A gasket keeps oily dust out of a robot's shoulder joint, between a cast link and its plastic cover.

- Outline of the link's face, from the bend axis: a circle of radius 84 and a tail 120 mm wide to x = 128, its end bowed outward by 1.5 mm, with 16 mm corners and 110 mm radii at the neck. The face is at least 6 mm wide along its edge.
- The cover's rim is 3 mm wide and runs 1 mm inside that outline, but is straight across the tail's end, at x = 127 out to y = ±46.
- The cover stands on round stops, 7 mm across, which hold the gap at 0.8 mm. They are at (-70, ±29), (-16, ±74), (52, ±60) and (119, ±36). An M4 screw of the cover passes through each, and round it the cover has a flat land of 6.5 mm radius, level with the rim.
- It is lifted off and refitted at repairs, at 5 to 40 °C.
- Quantity: 600 a year.

Oil in the dust points to NBR. The gap is 0.8 mm, so 1 mm sheet is squeezed by 20%, enough to follow a milled face without bending the cover. Common sheet may be 0.2 mm thinner, which would leave no squeeze at all, so it must be ordered to 1 ±0.1 mm: that gives 11 to 27%.

The shape is flat and closed, so a steel-rule die cuts it in one stroke. The outer edge runs 1 mm inside the link's. The band is 5 mm wide: the 3 mm rim lies fully on it with 2 mm to spare inside, and with the 1 mm left free outside it, the band just fits the link's 6 mm face. Only near the tail's two corners does the rim's straight end overhang the bowed band, by up to 1 mm; the other 2 mm still press on it.

At each stop the band grows into an ear of 6 mm radius round a 7.4 mm hole. The stop passes with 0.2 mm all round, and at least 2.3 mm of rubber stays beside the hole. The eight stops also locate the loose gasket while the cover goes on. Inner corners are rounded to 1 mm, so that the thin band doesn't tear from a sharp notch.

CAD program (OpenSCAD, mm):

```openscad
// Underarm gasket.

$fn = 96;
FINE = 360;  // facets of the large outline arcs

// A keyhole outline: a circle round the bend axis, and a straight tail along x.
r = 84;
half = 60;
length = 128;
corner = 16;
waist = 110;
crown = 1.5;
screws = [[-70, 29], [-16, 74], [52, 60], [119, 36]];  // x and y of the cover's screws on one side

COVER_INSET = 1;
GASKET_T = 1;
GASKET_W = 5;
GASKET_EAR = 6;
GASKET_HOLE = 7.4;

// Straight tail with a slightly crowned end and rounded corners.
module tail(half, length, corner) {
    crown_r = (half * half + crown * crown) / (2 * crown);
    steps = 64;
    end = [for (i = [0 : steps])
        let (y = half * (2 * i / steps - 1))
        [length - crown_r + sqrt(crown_r * crown_r - y * y), y]];
    offset(r = corner, $fn = FINE)
        offset(delta = -corner)
            polygon(concat(end, [[0, half], [0, -half]]));
}

// Concave fillet between the circle and the tail's +y side.
module waist_fillet(r, half, waist) {
    y = half + waist;
    x = sqrt(pow(r + waist, 2) - y * y);
    difference() {
        polygon([[0, 0], [x, 0], [x, y]]);
        translate([x, y]) circle(waist, $fn = FINE);
    }
}

module keyhole(inset = 0) {
    circle(r - inset, $fn = FINE);
    tail(half - inset, length - inset, max(corner - inset, 4));
    for (side = [0, 1])
        mirror([0, side])
            waist_fillet(r - inset, half - inset, waist + inset);
}

// Each screw on the +y side, and its twin on the other.
module cover_screws() {
    for (p = screws, s = [1, -1])
        translate([p[0], s * p[1]]) children();
}

module window() {
    offset(r = 1)
        offset(delta = -1)
            difference() {
                keyhole(COVER_INSET + GASKET_W);
                cover_screws() circle(GASKET_EAR);
            }
}

linear_extrude(height = GASKET_T)
    difference() {
        keyhole(COVER_INSET);
        window();
        cover_screws() circle(d = GASKET_HOLE);
    }
```
